- Driven roller that centres cable of 1.5 to 25 mm under a disc blade and pulls it through with up to 300 N, while the blade presses down with 300 N.
- Datum: its axis, and the plane of the blade.
- Blade: 32 mm disc. Its axle stands 24.8 to 53 mm above the roller's axis. The blade's hub has 14 mm necks that reach 15 mm to each side.
- Two 6000 bearings (10 × 26 × 8) in frame sides 50 mm apart inside and 80 mm outside; the seat floors are 72 mm apart. Circlips for a 10 mm shaft sit outside the frame.
- On the right an 8 mm thick crank with a 9 mm hexagon hole begins at 50 mm; an M5 screw in the middle of its thickness locks it. Without the crank, a 10 mm drill chuck drives.
- Jam torque 8 N·m; 200 N across the handle, 99 mm from the blade's plane.
- 3,000 a year.

The blade's lowest edge passes 8.8 mm from the axis, so the groove's root is 16 mm across; with its 1 mm fillet 0.6 mm stays free. The hub's necks come down to 17.8 mm, which sets the rim at 34 mm. In a 110° vee the top of a 25 mm cable lies 35.8 mm from the axis, below the raised edge at 37 mm.

Smooth flanks would slip, so 16 flutes make teeth, induction hardened to 50 HRC.

Roller and shaft are one piece of C45: no joint between them has to carry the 8 N·m. It is turned, the hexagon and teeth are milled, and the 10.01 mm journals are ground between centres. Undercuts let the wheel run out. Collars of 14 mm set the bearings and leave 0.05 mm of end play a side.

The hexagon, 8.95 mm across flats, has its corners on the 9.98 mm shaft, so it enters the chuck. A dimple 1 mm deep takes the crank's screw. The 200 N push gives about 150 MPa in the 9.6 mm neck.

The part in CadQuery (millimetres):

```python
"""Roller. Roller and shaft in one, along Z; the crank's end points up."""

import cadquery as cq
from math import cos, radians, sin, tan

PLAY, TIGHT = 0.05, 0.01  # a side of a close running fit, a press fit's interference
FRAME_W = 80
UPRIGHT_T = 15
INNER_X = FRAME_W / 2 - UPRIGHT_T
SHAFT_D = 10
SHAFT_END = 63
ROLLER_D, ROLLER_W, ROOT_D, ROOT_R, VEE = 34, 40, 16, 1, 110  # the groove's root and angle
FLUTES, FLUTE_D, FLUTE_R, FLUTE_ANGLE, FLUTE_L = 16, 4, 9.6, 33, 20  # the teeth; FLUTE_R is a flute's centre line at the root
BEARING_W = 8
SEAT_DEEP = 11
COLLAR_D = 14
UNDERCUT = 1
JOURNAL_X = INNER_X + SEAT_DEEP - PLAY
COLLAR_X = JOURNAL_X - BEARING_W
JOURNAL_D = SHAFT_D + TIGHT
STUB_D = SHAFT_D - 2 * TIGHT
CLIP_X, CLIP_D, CLIP_W = FRAME_W / 2 + 0.5, 9.6, 1.1  # groove to DIN 471 for 10
HEX_X, HEXAGON = 43.5, 9  # hexagon shank for the crank, or a 10 mm drill chuck
HEX_AF = HEXAGON - PLAY
CHAMFER, CENTRE_D = 0.5, 3
ARM_X = 50
ARM_T = 8
CLAMP_X = ARM_X + ARM_T / 2
DIMPLE_D, DIMPLE_FLOOR = 5.2, HEX_AF / 2 - 1  # the clamp screw's tip stands in it, so that the arm can't pull off

r, c, rim, neck = STUB_D / 2, CHAMFER, ROLLER_D / 2, CLIP_D / 2
half = [(ROOT_D / 2, 0), (rim, (rim - ROOT_D / 2) * tan(radians(VEE / 2))), (rim, ROLLER_W / 2 - c), (rim - c, ROLLER_W / 2),
        (COLLAR_D / 2, ROLLER_W / 2), (COLLAR_D / 2, COLLAR_X),
        (neck, COLLAR_X), (neck, COLLAR_X + UNDERCUT), (JOURNAL_D / 2, COLLAR_X + UNDERCUT), (JOURNAL_D / 2, JOURNAL_X), (r, JOURNAL_X),
        (r, CLIP_X), (neck, CLIP_X), (neck, CLIP_X + CLIP_W), (r, CLIP_X + CLIP_W)]
centre = CENTRE_D / 2 / tan(radians(30))
stub = [(0, centre - HEX_X), (CENTRE_D / 2, -HEX_X), (r - c, -HEX_X), (r, c - HEX_X)]
shank = [(r, SHAFT_END - c), (r - c, SHAFT_END), (CENTRE_D / 2, SHAFT_END), (0, SHAFT_END - centre)]

flute = cq.Workplane("XZ", origin=(FLUTE_R, 0, 0)).sphere(FLUTE_D / 2)
for lean in (FLUTE_ANGLE, 180 - FLUTE_ANGLE):
    flute = flute.union(
        cq.Workplane("XY", origin=(FLUTE_R, 0, 0))
        .transformed(rotate=(0, lean, 0))
        .circle(FLUTE_D / 2)
        .extrude(FLUTE_L)
    )
flutes = (
    cq.Workplane("XY")
    .polarArray(0, 180 / FLUTES, 360, FLUTES)
    .eachpoint(lambda loc: flute.val().moved(loc))
)

outline = [*stub, *[(x, -z) for x, z in half[:0:-1]], *half, *shank]
roots = (
    cq.selectors.NearestToPointSelector((ROOT_D / 2, 0, 0))
    + cq.selectors.NearestToPointSelector((COLLAR_D / 2, ROLLER_W / 2, 0))
    + cq.selectors.NearestToPointSelector((COLLAR_D / 2, -ROLLER_W / 2, 0))
)
profile = cq.Sketch().polygon([*outline, outline[0]]).vertices(roots).fillet(ROOT_R)

hex_r = HEX_AF / 2 / cos(radians(30))
hexagon = [(hex_r * cos(radians(a)), hex_r * sin(radians(a))) for a in range(0, 360, 60)]
around_hexagon = (
    cq.Workplane("XY", origin=(0, 0, HEX_X))
    .circle(SHAFT_D)
    .polyline(hexagon)
    .close()
    .extrude(SHAFT_END - HEX_X)
)
dimple = (
    cq.Workplane("XZ", origin=(0, -DIMPLE_FLOOR, CLAMP_X))
    .circle(DIMPLE_D / 2)
    .extrude(SHAFT_D)
)

result = (
    cq.Workplane("XZ")
    .placeSketch(profile)
    .revolve(360, (0, 0, 0), (0, 1, 0))
    .cut(flutes)
    .cut(around_hexagon)
    .cut(dimple)
)
```
